- Job: drives an AGV's steering by walking round a fixed toothed ring.
- Heights are from the shoulder of the reducer's upright shaft.
- Ring: 107 teeth, module 2.5, 20°, its axis 160 mm away, teeth from 13 to 46 mm high. The vehicle's plate closes the room at 46 mm.
- Shaft: 20 mm, ending at 32 mm, with a 6 × 28 mm key and an M6 end thread. A washer of 26 × 4.5 mm goes on the end.
- Reducer's collar: 48 mm inside, up to 1 mm high. Screw heads stand to 12 mm, 30 mm from the shaft's axis.
- Torque 108 N m rated, 215 N m peak, both ways, at 60 rpm.
- Grease and dust; 400 a year.

The centre distance fixes the teeth: 2 × 160 / 2.5 − 107 = 21.

They start at 13 mm, level with the ring's underside, and end at 36 mm, so the face is 23 mm. Rated torque gives 108 / 0.02625 = 4.1 kN on the teeth, or 72 N/mm² over face times module. Small teeth that reverse all day want a hard skin on a tough core, so the blank is turned and hobbed from 16MnCr5, case-hardened, and ground.

Below the teeth a 44 mm hub goes down to the shoulder. It clears the collar by 2 mm a side and gives the bore its length.

Torque that reverses would hammer a loose key. So the bore is 0.025 mm under the shaft and the pinion is shrunk on. The grip is about 100 N/mm², which at a friction of 0.12 carries roughly the peak torque; the key backs it.

A recess of 32 × 3.5 mm in the top takes most of the washer, which then stands only 1 mm proud.

The model, in CadQuery:

```python
"""Steering pinion."""

import math
import cadquery as cq

LEAD = 0.5  # lead-in chamfer
SHRUNK = 0.025  # interference with the reducer's shaft; it lies in the pinion's bore
PRESSURE_ANGLE = 20
RING_MODULE = 2.5
PINION_TEETH = 21
RING_BACKLASH = 0.1
SPUR_BACKLASH = 0.08  # default of the tooth functions; this pinion takes RING_BACKLASH instead
STEERING_KEY = (6, 28, 3.5, 2.8)
PINION_HUB_D = 44
PINION_HUB_H = 13
PINION_H = 36
PINION_SHAFT = 20
PINION_RECESS_D, PINION_RECESS_H = 32, 3.5


def polar(radius, angle):
    return cq.Vector(radius * math.cos(math.radians(angle)), radius * math.sin(math.radians(angle)))


def hub_keyway(key, diameter, height):
    return cq.Workplane("XY").box(diameter / 2 + key[3], key[0], height, centered=(False, True, False))


def tip_diameter(module, count, shift=0.0):
    return module * (count + 2 + 2 * shift)


def teeth(module, count, shift=0.0, backlash=SPUR_BACKLASH, top=1.0, root=1.25):
    """Involute outline with a tooth on +x."""
    angle, r = math.radians(PRESSURE_ANGLE), module * count / 2
    base, tip, foot = r * math.cos(angle), r + module * (top + shift), r - module * (root - shift)

    def half(radius):
        roll = math.acos(min(base / radius, 1))
        thick = module * (math.pi / 2 + 2 * shift * math.tan(angle)) - backlash
        return math.degrees(thick / (2 * r) + math.tan(angle) - angle - math.tan(roll) + roll)

    pitch, start = 360 / count, foot + (0.25 + 3.5 / count) * module
    radii = [start + (tip - start) * (k / 5) ** 1.4 for k in range(6)]
    blend = pitch / 2 - math.degrees(0.17 * module / r)  # the hob's tip leaves this much of the root flat
    tooth = [cq.Edge.makeSpline([polar(q, side * half(q)) for q in radii]) for side in (-1, 1)]
    tooth.append(cq.Edge.makeThreePointArc(polar(tip, -half(tip)), polar(tip, 0), polar(tip, half(tip))))
    tooth.append(cq.Edge.makeThreePointArc(polar(foot, blend), polar(foot, pitch / 2), polar(foot, pitch - blend)))
    for side in (-1, 1):
        tooth.append(cq.Edge.makeTangentArc(polar(foot, side * blend), polar(1, side * (blend - 90)), polar(start, side * half(start))))
    origin, axis = cq.Vector(0, 0, 0), cq.Vector(0, 0, 1)
    return cq.Wire.assembleEdges([edge.rotate(origin, axis, pitch * k) for k in range(count) for edge in tooth])


def tooth_gaps(module, count, z, height, shift=0.0, backlash=SPUR_BACKLASH):
    """What the hob takes from a blank."""
    rim = cq.Wire.makeCircle(tip_diameter(module, count, shift) / 2 + module, cq.Vector(0, 0, 0), cq.Vector(0, 0, 1))
    outline = teeth(module, count, shift, backlash, top=1.05)
    gaps = cq.Solid.extrudeLinear(rim, [outline], cq.Vector(0, 0, height))
    return cq.Workplane(obj=gaps).translate((0, 0, z))


PINION_D = tip_diameter(RING_MODULE, PINION_TEETH)
PINION_BORE = PINION_SHAFT - SHRUNK  # the fit carries the peak torque, and the key backs it

hub = cq.Workplane("XY").circle(PINION_HUB_D / 2).extrude(PINION_HUB_H).faces("<Z").edges().chamfer(1)

pinion = (
    cq.Workplane("XY", origin=(0, 0, PINION_HUB_H))
    .circle(PINION_D / 2)
    .extrude(PINION_H - PINION_HUB_H)
    .edges("%CIRCLE")
    .chamfer(1)
    .union(hub)
    .faces(">Z")
    .workplane(origin=(0, 0, PINION_H))
    .cboreHole(PINION_BORE, PINION_RECESS_D, PINION_RECESS_H)
)
for end in ("<Z", ">Z"):
    pinion = pinion.faces(end).edges(cq.selectors.RadiusNthSelector(0)).chamfer(LEAD)

pinion = pinion.cut(hub_keyway(STEERING_KEY, PINION_SHAFT, PINION_H))
pinion = pinion.cut(tooth_gaps(RING_MODULE, PINION_TEETH, PINION_HUB_H, PINION_H, backlash=RING_BACKLASH))

result = pinion
```
